Underside of a 17 g desk robot. Datum: its axis at desk level; y rearward, z up, mm.
- Wheels, 11.5 over the tyres, fill x ±9.95 to ±13.05 at y 4, z 5.75. Their 1.5 axles, knurled over the inner 2.8, reach in to x ±6.45 and must stay fixed under 0.4 N.
- Two motors, 6 diameter, lie at y 4, z 11.75, from x ±1.7 to ±9.7, and are clamped from above with up to 30 N. Their bare 0.8 shafts press 0.15 into the tyres and so drive them.
- The robot needs a third point of contact in front.
- A sensor board, underside at z 2.1, has 1.2 holes at (-3.5, 6.0) and (3.0, -9.1). Looking down: a lamp row at y -4.2; seven eyes at y -7.2, 2 apart; a lamp at y 4.0; a colour sensor at y 7.2. Stray light must stay out.
- An upper frame lands at z 4.5; 1.4 screws from below at (±9.2, -5) and (±4.2, 9.8).
- The shell's lip, top at z 3.4, surrounds radius 12.75. Its walls leave radius 13.6, and y -12.9 in front.
- 30,000 a year.

Shaft, tyre and axle must keep their distances, so one piece should hold both the axles and the motor beds. I make it a tray in black ABS, injection moulded, with a 1.1 mm floor that runs 1.0 mm above the desk.

Each side has two towers that cradle the motor's lower half, with a block between them for the axle. The hole is 1.488 mm for a 1.5 mm axle, a press fit about 3.3 mm long. A moulded hole scatters by more than these 0.012 mm, so it is the axle's knurl, biting into the ABS, that holds. A tapered skid in front reaches the desk as the third contact.

The eyes look through seven windows 1.0 mm wide, with 1.0 mm bars between them that shut out stray light. The row of lamps shares one long window. Two pegs place the board.

A flange of 13.5 mm radius lies on the shell's lip, cut flat in front to leave the shell room. A second flat at the rear takes the gate, so its vestige stands clear of the shell. Screw heads sink into the floor.

The model, in CadQuery:

```python
"""Chassis. The black tray under the robot, with the holes for the wheels' axles and the lower halves of the motors' beds."""

import cadquery as cq

DRAFT = 0.8
FLOAT = 0.1
HOST_R = 16
LIP_TOP = 3.4
TRACK = 23
WHEEL_Y = 4
TYRE_BORE = 8.5
TYRE_CORD = 1.5
SHAFT_SQUEEZE = 0.15
TYRE_R = TYRE_BORE / 2 + TYRE_CORD
WHEEL_W = 3.1
AXLE_LONG = 6.2
AXLE_HEAD_HIGH = 0.5
AXLE_BORE = 1.488
MOTOR_D = 6
SHAFT_D = 0.8
MOTOR_Z = 2 * TYRE_R + SHAFT_D / 2 - SHAFT_SQUEEZE
CORE_R = 12.6
CHASSIS_R = 13.5
CHASSIS_WALL = 1.1
FLOOR = 1.0
CHASSIS_TOP = 4.5
CHEEK_X, WELL_Y, CRADLE_X, CRADLE_W = 9.8, -2.2, (5.8, 9.15), 7.8
GATE_FLAT = 12.9  # on the rear of the chassis's flange, so that the gate's vestige stands clear of the shell
SKID_AT, SKID = -10.8, (4.6, 1.5)
LINE_PITCH, LINE_COUNT, LINE_LAMP_Y, LINE_EYE_Y, WHITE_LAMP_Y, COLOUR_Y = 2.0, 7, -4.2, -7.2, 4.0, 7.2
LAMP_WINDOW, EYE_WINDOW, WHITE_WINDOW, COLOUR_WINDOW = 2.2, (1.0, 1.8), (3.4, 1.8), 2.6
LINE_PEGS = ((-3.5, 6.0), (3.0, -9.1))
SCREW_D = 1.4
SCREW_HEAD = 2.5
FRONT_SCREWS = ((9.2, -5), (-9.2, -5))
REAR_SCREWS = ((4.2, 9.8), (-4.2, 9.8))
SCREW_SEAT = 1.6
POST_D = 3.4
CORE_SCREWS = FRONT_SCREWS + REAR_SCREWS
BOARD_T = 0.8
PEG_HOLE = 1.2
PEG_PLAY = 0.14


def level(z, y=0):
    return cq.Workplane("XY", origin=(0, y, z))


def wheel_wells(x, y, z, height):
    """Both sides beyond x and behind y."""
    centres = [(s * (x + HOST_R / 2), y + HOST_R) for s in (1, -1)]
    return level(z).pushPoints(centres).rect(HOST_R, 2 * HOST_R).extrude(height)


def rounded_rect(width, height, radius, angle=0):
    return cq.Sketch().rect(width, height, angle).vertices().fillet(radius)


def motor_beds():
    return cq.Workplane("YZ", origin=(-CHEEK_X, WHEEL_Y, MOTOR_Z)).circle(MOTOR_D / 2).extrude(2 * CHEEK_X)


AXLE_X = TRACK / 2 + WHEEL_W / 2 - AXLE_HEAD_HIGH + FLOAT  # under the axle's head


def axle_hole():
    return cq.Workplane("YZ", origin=(AXLE_X - AXLE_LONG, WHEEL_Y, TYRE_R)).circle(AXLE_BORE / 2).extrude(AXLE_LONG)


top = FLOOR + CHASSIS_WALL
chassis = (
    cq.Workplane("XZ")
    .polyline([(0, FLOOR), (CORE_R - 0.25, FLOOR), (CORE_R - 0.05, FLOOR + 0.2), (CORE_R, LIP_TOP), (CHASSIS_R, LIP_TOP), (CHASSIS_R, CHASSIS_TOP), (0, CHASSIS_TOP)])
    .close()
    .revolve(360, (0, 0, 0), (0, 1, 0))
    .cut(wheel_wells(CHEEK_X, WELL_Y, 0, CHASSIS_TOP))
)
# the flange stands back from the shell's wall in front
chassis = chassis.cut(level(LIP_TOP, -CORE_R - 0.1 - 1).box(CHASSIS_R, 2, CHASSIS_TOP, centered=(True, True, False)))
chassis = chassis.cut(level(LIP_TOP, GATE_FLAT + 1).box(CHASSIS_R, 2, CHASSIS_TOP, centered=(True, True, False)))

cavity = (
    level(top)
    .circle(CORE_R - CHASSIS_WALL)
    .extrude(CHASSIS_TOP - top)
    .cut(wheel_wells(CHEEK_X - CHASSIS_WALL, WELL_Y - CHASSIS_WALL, 0, 2 * CHASSIS_TOP))
)
chassis = chassis.cut(cavity)

# motor towers
towers = (
    level(top)
    .pushPoints([(s * x, WHEEL_Y) for s in (1, -1) for x in CRADLE_X])
    .rect(1.3, CRADLE_W + 0.4)
    .extrude(MOTOR_Z - 0.1 - top, taper=DRAFT)
)
# axle blocks between them
blocks = (
    level(top)
    .pushPoints([(s * sum(CRADLE_X) / 2, WHEEL_Y) for s in (1, -1)])
    .rect(CRADLE_X[1] - CRADLE_X[0], 3.4)
    .extrude(TYRE_R + 1.8 - top, taper=DRAFT)
)
chassis = chassis.union(towers).union(blocks)
chassis = chassis.cut(motor_beds()).cut(axle_hole()).cut(axle_hole().mirror("YZ"))

chassis = (
    chassis
    .union(level(top).pushPoints(CORE_SCREWS).circle(POST_D / 2 + 0.1).extrude(CHASSIS_TOP - top))
    .cut(level(FLOOR).pushPoints(CORE_SCREWS).circle(SCREW_HEAD / 2 + 0.1).extrude(SCREW_SEAT - FLOOR))
    .cut(level(FLOOR).pushPoints(CORE_SCREWS).circle(SCREW_D / 2 + 0.1).extrude(CHASSIS_TOP))
    .union(level(top).pushPoints(LINE_PEGS).circle((PEG_HOLE - PEG_PLAY) / 2).extrude(BOARD_T))
)

# windows of the line lamps, the line sensors, the white lamp and the colour sensor
chassis = (
    chassis
    .cut(level(FLOOR, LINE_LAMP_Y).placeSketch(rounded_rect(LINE_COUNT * LINE_PITCH - 0.4, LAMP_WINDOW, 0.6)).extrude(CHASSIS_WALL))
    .cut(level(FLOOR, LINE_EYE_Y).rarray(LINE_PITCH, 1, LINE_COUNT, 1).rect(*EYE_WINDOW).extrude(CHASSIS_WALL))
    .cut(level(FLOOR, WHITE_LAMP_Y).placeSketch(rounded_rect(*WHITE_WINDOW, 0.4)).extrude(CHASSIS_WALL))
    .cut(level(FLOOR, COLOUR_Y).placeSketch(rounded_rect(COLOUR_WINDOW, COLOUR_WINDOW, 0.7, angle=45)).extrude(CHASSIS_WALL))
)

skid = level(FLOOR, SKID_AT).placeSketch(rounded_rect(*SKID, 0.6)).extrude(-FLOOR, taper=12)
chassis = chassis.union(skid)

result = chassis
```
